This piece carries a servo motor's front bearing and bolts the motor to a machine. Depths run rearward from its mounting face; positions are from the shaft axis, y up.

- Machine: 72 mm square flange, spigot 60 j6 x 3 forward, four M6 socket-head screws on a 75 circle at 45°, heads behind the flange.
- Bearing: 35 outside, from 5.5 to 16.5; circlip DIN 472 35 x 1.5 ahead, 0.3 shim behind. A pulley runs up to depth 0.
- Housing: face at 13, bore 59 as far as 28, sealed by a 1.5 O-ring.
- Four M4 screws at (±30.5, ±16), ending at 6.5; a 4 mm dowel at (16, -30.5), ending at 8.
- Winding: starts at 18.5 beyond radius 25, at 20.5 inside it.

The bearing brings 375 N radially, the motor 4.5 Nm. It runs at 110 °C, IP64. We need 20,000 a year.

At 20,000 a year a die casting in A380 pays, with stock only where something seats. Spigot, mounting face and bearing seat are turned in one chucking, so the shaft stands true to the machine.

The hub's face lies 1 mm behind the mounting face, so the pulley runs clear. A 4 mm web joins hub and rim, and the corners and sides are cored out from behind.

The seat is bored to 34.98 for a light press. At 110 °C aluminium outgrows the steel ring by about 35 x 0.00001 x 90 = 0.03 mm, more than that press, so a groove at the ring's middle takes an O-ring that stops it creeping. A second groove, 37 mm across, holds the circlip.

Behind the flange the body's corners are relieved round each M6 head, with 0.4 mm to spare. The M4 threads are 8 mm deep, and the screws use 6.5 of that.

CAD program (FreeCAD, mm):

```python
"""Front shield."""

import FreeCAD as App
import Part
from FreeCAD import Vector
from math import atan2, cos, degrees, radians, sin, tan

FRAME = 72
FLANGE_T, FLANGE_CORNER, FLANGE_CORNER_R = 8, 8, 3
BOLT_CIRCLE, BOLT_HOLE = 75, 6.5
SPIGOT_D, SPIGOT_H = 60, 3
DISH_D, DISH_DEPTH, HUB_D = 55, 5, 41
HUB_FACE = 1  # behind the flange face and the shaft's shoulder, so that a coupling runs clear of it
LOBE, LOBE_R, RELIEF_R = 43, 2.5, 5  # the body's corners are relieved for the flange screws
HEAD_ROOM = 0.4
EDGE = 0.3  # broken edges
LEAD = 0.5  # lead-in chamfers
STOCK = 0.5  # on cast faces that are machined
FRONT_DRAFT = 1.5
HOUSING_FROM = 13
FRONT_REGISTER = 59
REGISTER_L = 5
REGISTER_WALL = 2.5
REGISTER_PLAY = 0.04
GROOVE_W = 2
GROOVE_DEPTH = 1.15
GROOVE_FROM = 1.2
TIE_OUT, TIE_SIDE = 30.5, 16
TIES = [(sx * TIE_OUT, sy * TIE_SIDE) for sx, sy in ((1, 1), (-1, 1), (-1, -1), (1, -1))]
TIE_THREAD = 8
TIE_DRILL = 9.5
DOWEL_AT = (TIE_SIDE, -TIE_OUT)
DOWEL_D = 4
DOWEL_DEPTH = 5
SPARE_CORNERS = [(y, x) for x, y in TIES if (y, x) != DOWEL_AT]
FRONT_OD = 35
FRONT_W = 11
FRONT_PRESS = 0.02
CLIP_GROOVE, CLIP_GROOVE_W, CLIP_MARGIN, CLIP_T = 37, 1.6, 3, 1.5  # DIN 472, 35
CLIP_AT = HUB_FACE + CLIP_MARGIN
FRONT_AT = CLIP_AT + CLIP_T
SHIM_T = 0.3
FRONT_SEAT_END = FRONT_AT + FRONT_W + SHIM_T
HUB_END, HUB_HOLE = 19, 30
FRONT_CREEP_AT = FRONT_AT + FRONT_W / 2
TAP_DRILL = {2: 1.6, 2.5: 2.05, 3: 2.5, 4: 3.3, 5: 4.2}
Z = Vector(0, 0, 1)


def turned_by(point, angle):
    x, y = point
    return x * cos(radians(angle)) - y * sin(radians(angle)), x * sin(radians(angle)) + y * cos(radians(angle))


BOLTS = [turned_by((BOLT_CIRCLE / 2, 0), angle) for angle in (45, 135, 225, 315)]


def copies(piece, points, z=0):
    """The piece at each point (x, y), raised by z."""
    return [piece.translated(Vector(x, y, z)) for x, y in points]


def bends(corners):
    """Each corner, anticlockwise: its point, the way in, the angle it turns by and its radius."""
    area = sum(a[0] * b[1] - a[1] * b[0] for a, b in zip(corners, [*corners[1:], corners[0]]))
    corners = corners if area > 0 else corners[::-1]
    points = [Vector(c[0], c[1], 0) for c in corners]
    for k, at in enumerate(points):
        way = (at - points[k - 1]).normalize()
        onward = points[(k + 1) % len(points)] - at
        turn = degrees(atan2(way.x * onward.y - way.y * onward.x, way.dot(onward)))
        yield at, way, turn, (*corners[k], 0)[2]


def outline(corners, z=0, inset=0):
    """A wire through corners (x, y), or (x, y, radius) where they are rounded; its sides are moved in by inset."""
    runs = []
    for at, way, turn, radius in bends(corners):
        inward = App.Rotation(Z, 90 + turn / 2).multVec(way)
        corner = at + inward * (inset / cos(radians(turn / 2))) + Vector(0, 0, z)
        reach = radius and radius * tan(radians(abs(turn) / 2)) - inset * tan(radians(turn / 2))
        start = corner - way * reach
        middle = corner + inward * (reach * tan(radians(turn / 4)))
        end = corner + App.Rotation(Z, turn).multVec(way) * reach
        runs.append((start, middle, end))
    edges = []
    for k, (start, middle, end) in enumerate(runs):
        before = runs[k - 1][2]
        if (start - before).Length > 1e-5:
            edges.append(Part.LineSegment(before, start).toShape())
        if (end - start).Length > 1e-5:
            edges.append(Part.Arc(start, middle, end).toShape())
    return Part.Wire(edges)


def drafted(corners, z0, z1, draft):
    """An outline at z0, drawn to z1 with its sides leaning in by the draft."""
    return Part.makeLoft([outline(corners, z0), outline(corners, z1, abs(z1 - z0) * tan(radians(draft)))], True, True)


def round_body(corners):
    """A round piece, from its half section (r, z)."""
    section = outline(corners).rotated(Vector(0, 0, 0), Vector(1, 0, 0), 90)
    return Part.Face(section).revolve(Vector(0, 0, 0), Z, 360)


def tube(outside, inside, z0, z1):
    return round_body([(inside / 2, z0), (outside / 2, z0), (outside / 2, z1), (inside / 2, z1)])


def drilled(d, depth):
    """A blind hole down from z = 0, with its drill point."""
    return round_body([(0, 0), (d / 2, 0), (d / 2, -depth), (0, -depth - 0.3 * d)])


def tapped(size, thread, depth):
    """A blind tapped hole down from z = 0."""
    core = TAP_DRILL[size] / 2
    return round_body([(0, 0), (size / 2, 0), (size / 2, -thread), (core, -thread), (core, -depth), (0, -depth - 0.6 * core)])


def core_pin(d, z0, z1, draft=2):
    """A die's pin, d across at its root z0."""
    return round_body([(0, z0), (d / 2, z0), (d / 2 - abs(z1 - z0) * tan(radians(draft)), z1), (0, z1)])


def body_corners(inset=0):
    """The body's section: a square with relieved corners."""
    out, side, edge = FRAME / 2 - inset, LOBE / 2 - inset, max(LOBE_R - inset, 1.9)
    quarter = [((out, side), edge), ((side, side), RELIEF_R + inset), ((side, out), edge)]
    return [(*turned_by(at, angle), radius) for angle in (0, 90, 180, 270) for at, radius in quarter]


def register_cut(diameter, face):
    """What is turned off round a shield's register: its face, O-ring groove and lead-in."""
    r = (diameter - REGISTER_PLAY) / 2
    root = diameter / 2 - GROOVE_DEPTH
    steps = [(FRAME, 0), (r, 0), (r, GROOVE_FROM), (root, GROOVE_FROM), (root, GROOVE_FROM + GROOVE_W), (r, GROOVE_FROM + GROOVE_W),
             (r, REGISTER_L - LEAD), (r - 2 * LEAD, REGISTER_L + LEAD), (FRAME, REGISTER_L + LEAD)]
    return round_body([(radius, face + z) for radius, z in steps])


def front_shield_casting():
    dish, hub, bolt, face = DISH_D / 2, HUB_D / 2, BOLT_HOLE / 2, HOUSING_FROM + STOCK
    tip, floor, register = HOUSING_FROM + REGISTER_L, DISH_DEPTH + 4, FRONT_REGISTER / 2
    half, cut = FRAME / 2, FRAME / 2 - FLANGE_CORNER
    flange = [(*turned_by(at, angle), FLANGE_CORNER_R) for angle in (0, 90, 180, 270) for at in ((half, cut), (cut, half))]
    pocket = [(half - 1.8, -12.2, 1.2), (half - 1.8, 12.2, 1.2), (28.4, 12.2, 1.2), (32.2, 0, 30.7), (28.4, -12.2, 1.2)]
    casting = drafted(flange, -STOCK, FLANGE_T, FRONT_DRAFT)
    casting = casting.fuse(drafted(body_corners(HEAD_ROOM), FLANGE_T, face, FRONT_DRAFT))
    # spigot and register, with their stock
    casting = casting.fuse(round_body([(0, -STOCK), (SPIGOT_D / 2 + 0.6, -STOCK), (SPIGOT_D / 2 + 0.4, -SPIGOT_H - STOCK), (0, -SPIGOT_H - STOCK)]))
    casting = casting.fuse(round_body([(0, face), (register + 0.6, face), (register + 0.4, tip), (0, tip)]))
    casting = casting.fuse(Part.makeCylinder(hub + 1, HUB_END)).removeSplitter()
    # dish round the hub, cored bearing bore, and the room behind the wall
    casting = casting.cut(round_body([
        (0, -SPIGOT_H - STOCK), (dish + 0.05, -SPIGOT_H - STOCK), (dish - 0.7, DISH_DEPTH, 3.5), (hub + 0.3, DISH_DEPTH, 2), (hub, HUB_FACE - STOCK),
        (FRONT_OD / 2 - 0.3, HUB_FACE - STOCK), (FRONT_OD / 2 - 0.85, FRONT_SEAT_END - STOCK), (HUB_HOLE / 2 - 0.4, FRONT_SEAT_END - STOCK),
        (HUB_HOLE / 2 - 0.6, HUB_END), (hub, HUB_END, 1), (hub + 0.6, floor, 1.5), (register - REGISTER_WALL - 0.5, floor, 1.5),
        (register - REGISTER_WALL, tip), (register - REGISTER_WALL, HUB_END + 1), (0, HUB_END + 1)]))
    # cored flange holes, with their chamfers
    flange_hole = round_body([(0, -STOCK), (bolt + 0.2 + STOCK, -STOCK), (bolt - 0.3, STOCK), (bolt - 0.7, FLANGE_T), (0, FLANGE_T)])
    casting = casting.cut(copies(flange_hole, BOLTS))
    # cored leads for the tie screws and the dowel; the other corners and the sides are cored out
    casting = casting.cut(copies(core_pin(TAP_DRILL[4] - 0.3, face, face - TIE_THREAD, 3), TIES))
    casting = casting.cut(copies(core_pin(DOWEL_D - 0.6, face, face - DOWEL_DEPTH - 1, 3), [DOWEL_AT]))
    casting = casting.cut(copies(core_pin(5, face, 3.5, 3), SPARE_CORNERS))
    side_core = drafted(pocket, face, 4.5, 2)
    casting = casting.cut([side_core.rotated(Vector(0, 0, 0), Z, angle) for angle in (0, 90, 180, 270)])
    return casting.removeSplitter()


bore, spigot, seat = (FRONT_OD - FRONT_PRESS) / 2, SPIGOT_D / 2, FRONT_SEAT_END
shield = front_shield_casting()
# flange face and spigot
shield = shield.cut(round_body([(FRAME, 0), (spigot, 0), (spigot, EDGE - SPIGOT_H), (spigot - EDGE, -SPIGOT_H), (0, -SPIGOT_H), (0, -5), (FRAME, -5)]))
# hub face, bearing seat, and the grooves of circlip and O-ring
shield = shield.cut(round_body([
    (0, -1), (HUB_D / 2 + 1, -1), (HUB_D / 2 + 1, HUB_FACE), (bore + EDGE, HUB_FACE), (bore, HUB_FACE + EDGE), (bore, seat), (HUB_HOLE / 2, seat),
    (HUB_HOLE / 2, HUB_END + 1), (0, HUB_END + 1)]))
shield = shield.cut(tube(CLIP_GROOVE, 0, CLIP_AT, CLIP_AT + CLIP_GROOVE_W))
shield = shield.cut(tube(FRONT_OD + 2 * GROOVE_DEPTH, 0, FRONT_CREEP_AT - GROOVE_W / 2, FRONT_CREEP_AT + GROOVE_W / 2))
shield = shield.cut(register_cut(FRONT_REGISTER, HOUSING_FROM))
shield = shield.cut(copies(Part.makeCylinder(BOLT_HOLE / 2, FLANGE_T), BOLTS))
shield = shield.cut(copies(tapped(4, TIE_THREAD, TIE_DRILL), TIES, HOUSING_FROM))
shield = shield.cut(copies(drilled(DOWEL_D, DOWEL_DEPTH + 1), [DOWEL_AT], HOUSING_FROM))

result = shield.removeSplitter()
Part.show(result)
```
